A treadmill's rear legs swing on a bolt through the deck's side tube and are set by a removable cross pin. When someone lifts the deck, the leg must not drop.

- The pin is 10 mm in diameter and lies crosswise against the tube's flat underside.
- Depending on the slope chosen, its axis is 48, 73 or 99 mm behind the leg's bolt.
- The pin must slide in and out by hand in all three places, through this part.
- The leg's cheeks stand 26 mm apart and pass on either side.
- The user's weight goes from pin to tube directly. This part holds only the weight of a plastic leg, and knocks.
- It is welded to the tube before painting.
- Each machine needs two: 100,000 a year.

With so little load, a flat strap on edge is enough. It is blanked from 3 mm S235 and welded under the tube, where it takes up little of the 26 mm between the leg's cheeks.

One long slot serves all three settings. It is 10.6 mm deep below the tube, leaving the 10 mm pin 0.6 mm to slide. Its ends lie 5.3 mm beyond the first and last pin axes, so the slot itself is just under 62 mm long, with ends rounded to suit the pin.

Below the slot runs a 5 mm strap, which makes the part 15.6 mm deep. The outer corners are rounded to 9 mm. The feet at both ends widen by 2 mm towards the tube and give the weld more length. A flat blank needs no bending, so the tool is simple.

The part in OpenSCAD (millimetres):

```openscad
/*
Pin keeper. A strap on edge under the side tube. The incline pin passes between the two from any of its holes, so the leg cannot drop back.
*/

$fn = 96;

FRAME_H = 38;
LEG_PIN_D = 10;
PIN_SLOT = 10.6;
PIN_KEEPER_T = 3;
PIN_KEEPER_STRAP = 5;
LEG_HOLES = [[-48, -FRAME_H / 2 - LEG_PIN_D / 2], [-52, -56], [-46, -91]];

function pin_x(hole) = -sqrt(pow(hole[0], 2) + pow(hole[1], 2) - pow(LEG_HOLES[0][1], 2));

front = pin_x(LEG_HOLES[0]) + PIN_SLOT / 2;
rear = pin_x(LEG_HOLES[len(LEG_HOLES) - 1]) - PIN_SLOT / 2;
slot = PIN_SLOT;
strap = PIN_KEEPER_STRAP;

module rounded(r) {
    offset(r = r) offset(delta = -r) children();
}

// Runs on above y = 0, so only its lower corners round the slot.
module opening() {
    rounded(5)
        translate([rear, -slot])
            square([front - rear, 2 * slot]);
}

// The sides run on above y = 0 and are cut off there, which leaves the upper corners sharp.
module keeper() {
    depth = slot + strap;
    difference() {
        intersection() {
            rounded(9)
                polygon([
                    [rear - strap - 4, depth],
                    [rear - strap, -depth],
                    [front + strap, -depth],
                    [front + strap + 4, depth]
                ]);
            translate([rear - 2 * strap, -depth - 1])
                square([front - rear + 4 * strap, depth + 1]);
        }
        opening();
    }
}

linear_extrude(PIN_KEEPER_T) keeper();
```
